On the wrist of a survey arm the cables climb the outside of a cheek, then turn inward along the bend axis through a hollow pivot. Design a guide that keeps them over the pivot while the wrist bends ±80°. Two a year.

Work from the bend axis and the cheek's outer face. The pivot is 30 mm across, flush with the face, with a clear way of 23 mm. Three cables go in: 8, 3.5 and 2 mm thick. They arrive from below. The thickest turns in on a radius of 25 mm, which arches it off the cheek: 24 mm below the axis its near side is 9 mm off the face and its far side 17 mm. The cheek's end is a round of 30 mm radius about the axis, below which its sides spread to 32.5 mm either way at 31 mm down, and a recess in its face starts 32 mm below the axis, so there is firm ground only above that.

The cables must lift out sideways without being unplugged. A fabric sleeve rubs over the place and mustn't snag.

Cables that come from below and must lift out call for a horseshoe: closed above the pivot and at both sides, open at the bottom and outward.

The opening is 36 mm wide. It clears the 30 mm pivot by 3 mm all round and gives the three cables, 13.5 mm side by side, room to shift as the wrist bends. The rim stands 18 mm off the cheek. A rim of 8 mm, as much as the thickest cable, would be too low: where this cable turns in, it arches 9 to 17 mm off the cheek, above such legs, and could slip off sideways over them. At 18 mm the rim stands 1 mm higher than the cable's far side, and below their rounded edge the legs are upright to 16 mm, past the cable's middle at 13 mm.

The outside follows the cheek's round end at 29 mm radius, 1 mm inside its edge. At 31 mm a lip of 1 mm would stand over that edge, sharp at the back, on which the sleeve can snag. At 30 mm the printing's scatter of about 0.3 mm and the screws' play of 0.2 mm could still push it out by 0.5 mm. The legs end 31 mm below the axis, 1 mm before the recess, so both legs bear on firm ground. One M3 screw in each leg holds it, 25 mm to either side, with its head sunk 14 mm, out of the sleeve's way. That leaves 4 mm under the head, so a screw 10 mm long reaches 6 mm into the cheek.

It is printed in PA12 powder and painted. Cables and sleeve rub on the opening's edges as well as on the outer ones, so the rim is rounded 2 mm on both sides. The inner corners of the legs' ends are rounded 3 mm, so that the rim's rounding can run round them.

The part in CadQuery (millimetres):

```python
"""Cable guide. The horseshoe on the cheek, inside which the cables turn inward along the bend axis.

The bend axis is the y axis and z points up. The cheek's outer face lies at y = -68, and the guide stands out from it toward -y."""

import math
import cadquery as cq

CLEARANCE = 3.4  # ISO 273 medium
COUNTERBORE = 6.5

PLATE = 8  # the cheek's thickness
CAGE_CABLE_SIDE = 60


def wrap(plane, circles):
    """The outline of a band drawn anticlockwise round circles (x, y, radius); a negative radius is a hollow corner."""
    runs = []
    for (ax, ay, ra), (bx, by, rb) in zip(circles, circles[1:] + circles[:1]):
        dx, dy = bx - ax, by - ay
        runs.append(math.atan2(dy, dx) - math.acos((ra - rb) / math.hypot(dx, dy)))

    def rim(circle, t):
        x, y, r = circle
        return x + r * math.cos(t), y + r * math.sin(t)

    outline = plane.moveTo(*rim(circles[0], runs[-1]))
    for k, circle in enumerate(circles):
        before, after = runs[k - 1], runs[k]
        sweep = (after - before) % math.tau if circle[2] > 0 else -((before - after) % math.tau)
        outline = outline.threePointArc(rim(circle, before + sweep / 2), rim(circle, after))
        if k < len(circles) - 1:
            outline = outline.lineTo(*rim(circles[k + 1], after))
    return outline.close()


GUIDE_HEIGHT = 18  # the thickest cable's far side arches 17 off the cheek
GUIDE_BOLTS = [(-25, -24), (25, -24)]

face = -CAGE_CABLE_SIDE - PLATE

# The outside, the legs' ends and the opening are one outline, so the rim is rounded all the way round
guide = (
    wrap(
        cq.Workplane("XZ", origin=(0, face, 0)),
        [(0, 0, 29), (-25, -25, 6), (-21, -28, 3), (0, 0, -18), (21, -28, 3), (25, -25, 6)],
    )
    .extrude(GUIDE_HEIGHT)
    .faces("<Y")
    .edges()
    .fillet(2)
)

guide = (
    guide.copyWorkplane(cq.Workplane("XZ", origin=(0, face - GUIDE_HEIGHT, 0)))
    .pushPoints(GUIDE_BOLTS)
    .cboreHole(CLEARANCE, COUNTERBORE, GUIDE_HEIGHT - 4)
)

result = guide
```
